As the fixed pole of a solenoid valve, this part must pull a 10 mm armature with at least 3.1 N, from 330 ampere-turns across 1.02 mm of equivalent air gap, and the pull should rise with lift more slowly than the springs' 9.3 N/mm. Measured from its pole face, it closes a 316L sleeve, 12 mm outside with an 11.1 mm counterbore 0.45 mm deep, against oxygen with ozone at 3 bar absolute; a guide spring's rim lies 0.35 mm below the face, and the armature's 4 mm hub moves under its centre. A coil former with a 12.2 mm bore slides over it, and a steel housing's roof rests on it 27.85 mm up, under an M4 screw that enters 4.8 mm; 1,000 a year.

The core carries flux, touches the gas and is welded to the sleeve, so it is turned from ferritic 430 stainless. Its 12 mm diameter matches the sleeve's, and the coil former slides over both.

A relief 5 mm across and 0.4 mm deep leaves a ring of π/4 x (10² - 5²) = 59 mm² facing the armature. The field is μ0 x 330/0.00102 = 0.41 T, and B²A/(2μ0) gives 3.9 N. The relief lies over the armature's hub and is there to make the pull rise more slowly with lift, so that the valve does not snap open; this is to be tested.

Round the pole stands a lip 11.05 mm in diameter and 0.3 mm long. It centres the core in the counterbore, melts into the weld and stops 0.05 mm short of the guide spring.

The M4 hole in the top is blind, threaded 6 mm deep, so solid metal remains between it and the gas.

CAD program (CadQuery, mm):

```python
"""Core. The lip round its pole centres it in the sleeve and melts into the weld.
The relief over the armature's hub lets the pull rise more slowly with the lift than the springs' force does."""

from math import radians, tan
import cadquery as cq

BASE_H = 34
EDGE, POINT = 0.3, 140  # edge break; point of the carbide drills
CORE_DRILL = {2.5: 2.05, 3: 2.5, 4: 3.3}
M4_THREAD = 6
M4_DEPTH = 8.2
SEAL_Z = 31
RIDGE_H = 0.3
COLLAR_H = BASE_H - SEAL_Z
PLAY = 0.2
STROKE, PRELOAD = 0.25, 0.25
FOIL = 0.3
GUIDE_T = 0.1
GUIDE_D = 10.9
GUIDE_ROOM = STROKE + 0.1
CORE_D, SLEEVE_BORE, POLE_RELIEF = 12, 10.3, (5, 0.4)
ARMATURE_L = 19
HUB_Z = RIDGE_H + PRELOAD
GUIDE_Z = HUB_Z + FOIL + ARMATURE_L + GUIDE_ROOM
POLE_Z = GUIDE_Z + GUIDE_T + GUIDE_ROOM
FLANGE_T = 7
HOUSING_H = 40.2
HOUSING_TOP = 2
HOUSING_Z = COLLAR_H + FLANGE_T + 0.3
CORE_L = HOUSING_Z + HOUSING_H - HOUSING_TOP - POLE_Z
SEAM = 0.05


def tip(d):
    return d / 2 / tan(radians(POINT / 2))


def tap(d, thread, depth):
    r = CORE_DRILL[d] / 2
    return (
        cq.Workplane("XZ")
        .polyline([(0, 0), (d / 2, 0), (d / 2, -thread), (r, -thread), (r, -depth), (0, -depth - tip(2 * r))])
        .close()
        .revolve(360, (0, 0), (0, 1))
    )


lip = (
    cq.Workplane("XY")
    .circle((GUIDE_D + PLAY - SEAM) / 2)
    .circle(SLEEVE_BORE / 2)
    .extrude(SEAM - GUIDE_ROOM)
)
relief = cq.Workplane("XY").circle(POLE_RELIEF[0] / 2).extrude(POLE_RELIEF[1])

result = (
    cq.Workplane("XY")
    .circle(CORE_D / 2)
    .extrude(CORE_L)
    .faces(">Z")
    .edges()
    .chamfer(EDGE)
    .union(lip)
    .cut(relief)
    .cut(tap(4, M4_THREAD, M4_DEPTH).translate((0, 0, CORE_L)))
)
```
